Each of the two chain tensioners on our pipe cutter has an arm that carries an overhung idler sprocket. Please design the axle for that idler; 300 a year.

Distances are from the machine's middle plane. The arm has three plates, each 10 mm thick with a 25 mm hole: one from 17 to 27, one from 102.8 to 112.8, and an outer one from 127.2 to 137.2. The outer plate is loose until the axle joins it to the arm, and the 14.4 mm gap inside it must be kept. The idler turns slowly on a plain bush of 25 mm bore, from 139 to 179. At 180.5 a washer and an M10 bolt close the end.

The chain pulls the idler with up to 18 kN, centred at 172.7. The axle doesn't turn.

The load hangs 40.5 mm outside the middle of the outer plate. 18 kN x 40.5 mm is 729 N m, and a 25 mm section sees 475 MPa. That is too much for plain C45, so I use 42CrMo4, hardened and tempered to yield near 900 MPa. A weld would spoil that temper, so the axle is pressed in.

A 30 mm collar fills the 14.4 mm gap. The axle goes in from outside until the collar meets the middle plate, and the outer plate is then pressed on against its other side. Both seats are 25.04. The rest is 24.95, so it slides through the inner plate's hole and gives the idler's bush running play. The inner end stands 3 mm past its plate.

It is turned from each end against the tailstock, and seats and journal are ground after hardening. The M10 thread is 20 mm deep and ends well outside the most stressed section.

The seats meet the collar in 0.5 mm radii, because a wheel can't grind a sharp corner and a crack could start there. A plate with a plain hole would stop on the radius, up to 0.5 mm short of the collar. I therefore ask the arm's designer for a 0.8 mm chamfer on the holes of the middle and outer plates, on the collar's side.

Each seat's first 2 mm taper up from 24.95, because a square step of 0.045 mm would shave the plate's hole. Between taper and chamfer, 7.2 mm of each plate's hole sit on the full 25.04.

The model, in CadQuery:

```python
"""Arm axle."""

import cadquery as cq

PITCH = {5: 0.8, 6: 1, 8: 1.25, 10: 1.5, 12: 1.75, 14: 2, 20: 2.5}  # ISO 261 coarse threads


def drill_depth(d, depth):
    return depth + 3 * PITCH[d]


RUN = 0.05  # play of a running fit, taken off the shaft
PRESS = 0.04
PLATE_IN = 114
PLATE_T = 12
PLATE_OUT = PLATE_IN + PLATE_T
AXLE_D = 25
AXLE_END = 180.5
END_THREAD = (10, 20)
ARM_T = 10
ARM_GAP = 1.2
ARM_X = (17, PLATE_IN - ARM_GAP - ARM_T, PLATE_OUT + ARM_GAP)  # where the inner, middle and outer plates begin
LEAD_IN, CORNER_R = 2, 0.5  # each press seat's taper, and its radius at the collar; the middle and outer plates' holes need a 0.8 chamfer to clear that
COLLAR_D = 30
EDGE = 0.5

run_r = (AXLE_D - RUN) / 2
seat_r = (AXLE_D + PRESS) / 2
ARM_AXLE = [
    (0, ARM_X[0] - 3),
    (run_r, ARM_X[0] - 3),
    (run_r, ARM_X[1]),
    (seat_r, ARM_X[1] + LEAD_IN),
    (seat_r, ARM_X[1] + ARM_T),
    (COLLAR_D / 2, ARM_X[1] + ARM_T),
    (COLLAR_D / 2, ARM_X[2]),
    (seat_r, ARM_X[2]),
    (seat_r, ARM_X[2] + ARM_T - LEAD_IN),
    (run_r, ARM_X[2] + ARM_T),
    (run_r, AXLE_END),
    (0, AXLE_END),
]

axle = (
    cq.Workplane("XZ")
    .polyline(ARM_AXLE)
    .close()
    .revolve(360, (0, 0), (0, 1))
    .faces("<Z or >Z")
    .edges()
    .chamfer(EDGE)
    .edges(cq.selectors.RadiusNthSelector(-1))
    .chamfer(EDGE)
)

# where the seats meet the collar
axle = (
    axle.edges("%CIRCLE")
    .filter(lambda e: e.radius() < 14 and ARM_X[1] + ARM_T - 0.1 < e.Center().z < ARM_X[2] + 0.1)
    .fillet(CORNER_R)
)

# tapped hole in the end
thread_d, thread_depth = END_THREAD
axle = axle.faces(">Z").workplane(origin=(0, 0, AXLE_END)).hole(thread_d, thread_depth)
axle = (
    axle.faces(">Z")
    .workplane(origin=(0, 0, AXLE_END))
    .hole(thread_d - PITCH[thread_d], drill_depth(thread_d, thread_depth))
)

result = axle
```
